- Carries a mobile robot's two batteries side by side and rolls out backward with them. 1,000 a year, indoors.
- Datum: floor under the middle of the battery bay; x across, y rearward, z up.
- Batteries: each 138 x 229 mm, 17 kg, on a 3 mm pad.
- Side walls: inner faces at x ±143. Each has a ledge 20 mm wide, with its top at z 28 at y −112, falling 1 degree to the rear. The pan must find these ledges as it enters.
- Roller under the nose: plate 60 x 60, four M6 screws on a 43 mm square round y −154, seat at z 77. It carries about 180 N while the pan is out. It is 69 mm high, so it hangs 8 mm off the floor while the pan is home, and the nose sinks by that much once it is out.
- A fixed shelf above the roller has its underside at z 100.
- Rear shelf: the foot of the rear bulkhead, which rolls out with the pan on two castors at y 180. Underside at z 100, three M6 screws from above at x 0 and ±48, y 135.

The pan holds 34 kg and has to guide itself home, so it is one piece of 3 mm mild steel, cut by laser, folded and zinc plated.

Its floor lies at z 28 and its rims rise to z 54. Inside it measures 279 x 232 mm, which leaves the batteries 1 mm a side, 1 mm between them and 1.5 mm at each end. Outside it is 285 mm wide, so it slides with 0.5 mm a side.

Two skis at the front turn up at 20 degrees and lift the nose onto the ledges.

The front rim steps up into a 64 mm wide beak for the roller. With 180 N at 35 mm from its root, the beak sees 180 × 35 / (64 × 3²/6) = 66 MPa.

At the rear a 150 mm tongue rises to the shelf and holds three pressed-in M6 nuts, so the screws go in from above with no spanner below.

The part in CadQuery (millimetres):

```python
"""Floor pan. With the rear bulkhead it forms a drawer, which rolls out backward on the rear castors and on the roller under its nose."""

import math
import cadquery as cq

SIDES = (1, -1)  # left, right
FRONT, REAR = -1, 1
CLEAR = {2: 2.4, 2.5: 2.9, 3: 3.4, 4: 4.5, 5: 5.5, 6: 6.6}  # clearance holes, by thread
CLINCH = {3: 4.2, 4: 5.4, 5: 6.4, 6: 8.7, 8: 10.5}  # holes for clinch nuts; a clinch stud's hole has the size of its thread
SLIDE_PLAY = 0.5  # gap between the pan and each side wall
FRAME_T = 3
WALL_X = 143
FLARE = 20
FLARE_L = 18
PAN_Z, PAN_RIM, SKI_X, SKI_Y = 28, 54, (122, 135), -113
DRAWER_SCREWS = [(x, 135) for x in (-48, 0, 48)]
BULKHEAD_Y = 116
CASTOR_H = 100
ROLLER_Y = -154
ROLLER_LIFT = 8
ROLLER_H = 69
ROLLER_PLATE = (60, 60, 2)
ROLLER_HOLES = (43, 43)
Z = cq.Vector(0, 0, 1)


def sin(degrees):
    return math.sin(math.radians(degrees))


def cos(degrees):
    return math.cos(math.radians(degrees))


def shifted(points, t):
    """An open line moved t to its left."""
    ways = [(b - a).normalized() for a, b in zip(points, points[1:])]
    return [
        p + Z.cross(a + b) * (t / (1 + a.dot(b)))
        for p, a, b in zip(points, [ways[0], *ways], [*ways, ways[-1]])
    ]


def fold(plane, line, t, width):
    """Sheet folded along the corner points of its outside, centred on the plane, with the metal on the line's left (on its right if t is negative). Inside radius: one thickness."""
    outside = [cq.Vector(*p) for p in line]
    inside = shifted(outside, t)
    sheet = (
        cq.Workplane(plane)
        .workplane(offset=-width / 2)
        .polyline([(p.x, p.y) for p in outside + inside[::-1]])
        .close()
        .extrude(width)
    )
    for corners, r in ((outside[1:-1], 2 * abs(t)), (inside[1:-1], abs(t))):
        for p in corners:
            middle = cq.Plane.named(plane).toWorldCoords(p).toTuple()
            sheet = sheet.edges(cq.selectors.NearestToPointSelector(middle)).fillet(r)
    return sheet


t, half, side, tongue = FRAME_T, BULKHEAD_Y + FRAME_T, WALL_X - SLIDE_PLAY, 150
seat, beak = ROLLER_LIFT + ROLLER_H, ROLLER_PLATE[0] / 2 + 2

# floor with its side, front and rear rims
pan = fold("XZ", [(side, PAN_RIM), (side, PAN_Z), (-side, PAN_Z), (-side, PAN_RIM)], -t, 2 * (half - 9))
for end, x in ((FRONT, SKI_X[0] - 4), (REAR, side - 9)):
    pan = pan.union(fold("YZ", [(end * half, PAN_RIM), (end * half, PAN_Z), (0, PAN_Z)], -end * t, 2 * x))

# flared skis at the front corners
ski = fold(
    "YZ",
    [(SKI_Y - FLARE_L * cos(FLARE), PAN_Z + FLARE_L * sin(FLARE)), (SKI_Y, PAN_Z), (0, PAN_Z)],
    t,
    SKI_X[1] - SKI_X[0],
)
for s in SIDES:
    pan = pan.union(ski.translate((s * sum(SKI_X) / 2, 0, 0)))

# nose over the roller
nose = (
    fold("YZ", [(-BULKHEAD_Y, PAN_RIM), (-BULKHEAD_Y, seat + t), (ROLLER_Y - beak, seat + t)], t, 2 * beak)
    .faces(">Z")
    .workplane(origin=(0, ROLLER_Y, 0))
    .rarray(*ROLLER_HOLES, 2, 2)
    .hole(CLEAR[6], t)
)

# tongue for the drawer screws
rear = (
    fold("YZ", [(BULKHEAD_Y, PAN_RIM), (BULKHEAD_Y, CASTOR_H), (DRAWER_SCREWS[0][1] + 12, CASTOR_H)], -t, tongue)
    .faces(">Z")
    .workplane(origin=(0, 0, 0))
    .pushPoints(DRAWER_SCREWS)
    .hole(CLINCH[6], t)
)

result = pan.union(nose).union(rear)
```
